Each ear of a toy robot ends in a black ring, and a red button fills its middle as decoration. The ring has a round recess, 10.1 mm across and 1.6 mm deep with a flat floor, and nothing limits the button's height outside it. It doesn't move, but small fingers will pick at its edge, and the red mustn't rub off in a shop that can't paint. At two a robot, 120,000 are needed a year.

Red that can't rub off has to go right through, so the button is moulded in red ABS, which also cements well to an ABS ear.

- It is 10 mm across, which leaves 0.05 mm all round for cement.
- The foot is chamfered by 0.3 mm, so it enters the recess easily and clears any cement in the corner.
- It is 3.1 mm thick. The recess hides 1.6 mm, and 1.5 mm stands proud.
- The straight side ends at 2.2 mm. Above that the edge slopes in, so a fingernail finds only 0.6 mm of upright wall.
- The gate is low on the rim, inside the recess, so its mark doesn't show. But its stub can easily stand 0.1 or 0.2 mm proud, and the gap round the rim is only 0.05 mm, so a fully round button could jam on it. The rim therefore has a flat 0.4 mm deep at the gate, and even a stub of 0.2 mm ends 0.2 mm inside the full circle. The flat runs from the foot up to 1.3 mm, where the recess still hides it.

Apart from the flat, it is a plain turned shape. The flat is open toward the foot, so with the mould parted at the flat's top there is no undercut, and no need of side action.

CAD program (build123d, mm):

```python
"""Ear button."""

from build123d import *

EAR_BUTTON_D = 10
GATE_FLAT_DEPTH, GATE_FLAT_TOP = 0.4, 1.3  # keeps the gate's stub inside the rim's circle, and under the edge of the recess


def spot(axis, u, v, h):
    """The point at height h along an axis; u and v are the other two coordinates, in the order x, y, z."""
    return Vector(*{"x": (h, u, v), "y": (u, h, v), "z": (u, v, h)}[axis])


axis = "x"
at = (0, 0)
profile = [(EAR_BUTTON_D - 0.6, 0), (EAR_BUTTON_D, 0.3), (EAR_BUTTON_D, 2.2), (EAR_BUTTON_D - 1.2, 2.9), (4, 3.1)]

across = Vector(*{"x": (0, 0.6, 0.8), "y": (0.6, 0, 0.8), "z": (0.8, 0.6, 0)}[axis])
ring = [(0, profile[0][1])] * bool(profile[0][0]) + list(profile) + [(0, profile[-1][1])] * bool(profile[-1][0])
section = Face(Wire.make_polygon([spot(axis, *at, h) + across * (d / 2) for d, h in ring]))

button = Solid.revolve(section, 360, Axis(spot(axis, *at, 0), spot(axis, 0, 0, 1)))

# The flat at the gate, open toward the foot
gate_flat = Solid.make_box(GATE_FLAT_TOP + 1, EAR_BUTTON_D, 2, Plane((-1, -EAR_BUTTON_D / 2, GATE_FLAT_DEPTH - EAR_BUTTON_D / 2 - 2)))

result = button.cut(gate_flat)
```
